Litter drops from a belt onto an aluminium floor, 2 mm thick, that has an opening over each of a sweeper's two bins; this part keeps it from piling up between them. Taking the floor's top and the line midway between the openings as datum, the openings' edges lie 44 mm to each side and run 326 mm fore and aft. A dust filter hangs 103 mm above the floor. Wet leaves, cans and grit fall on the part, with no load worth naming, and it is rinsed now and then. The yearly number is 200, one for each machine.

A flat bridge 88 mm wide would collect a heap, so the part is a ridge with two 45° slopes that shed litter to either side.

It is folded from 2 mm aluminium 5052, the same metal as the floor, so it can be welded on and doesn't set up corrosion there. Three bends make the whole shape, all with a 2 mm inner radius.

The ridge stands about 29 mm high, which leaves some 70 mm under the filter for litter to pass. A 14 mm flange on each side lies flat on the floor for the weld. Over the flanges the part is 84 mm wide, so it stops 2 mm short of each opening and never narrows it.

It is 331 mm long, about as long as the openings. Wet leaves may still rest on the flat flanges; a steeper ridge wouldn't change that.

The part in OpenSCAD (millimetres):

```openscad
// Bin divider. A ridge that sheds the litter into the two bins.

$fn = 96;

THIN = 2;
BIN_SIZE = [460, 325, 375];
BIN_MOUTH = [326, 245];
BIN_PLAY = 8;
BAY_X = [1613, 1950];

// Points of an arc about c, from angle a to angle b.
function arc(c, r, a, b) =
    let (n = ceil(abs(b - a) * $fn / 360))
    [for (i = [0:n]) let (w = a + (b - a) * i / n) c + r * [cos(w), sin(w)]];

function reverse(points) = [for (i = [len(points) - 1:-1:0]) points[i]];

BIN_Y = (BIN_SIZE[1] + BIN_PLAY) / 2;

y = BIN_Y - BIN_MOUTH[1] / 2 - 2;
foot = y - 14;                              // where the slopes meet the flanges
bend = foot + 2 * THIN * tan(22.5);         // centres of the lower bends
ridge = foot - THIN * sqrt(2);              // centre of the bend at the top

// One skin of the folded sheet, d above its underside; the inner bend radius is THIN.
function skin(d) = concat(
    [[-y, d]],
    arc([-bend, 2 * THIN], 2 * THIN - d, -90, -45),
    arc([0, ridge], THIN + d, 135, 45),
    arc([bend, 2 * THIN], 2 * THIN - d, -135, -90),
    [[y, d]]
);

translate([BAY_X[0], 0, 0])
    rotate([90, 0, 90])
        linear_extrude(BAY_X[1] - 3 * THIN - BAY_X[0])
            polygon(concat(skin(0), reverse(skin(THIN))));
```
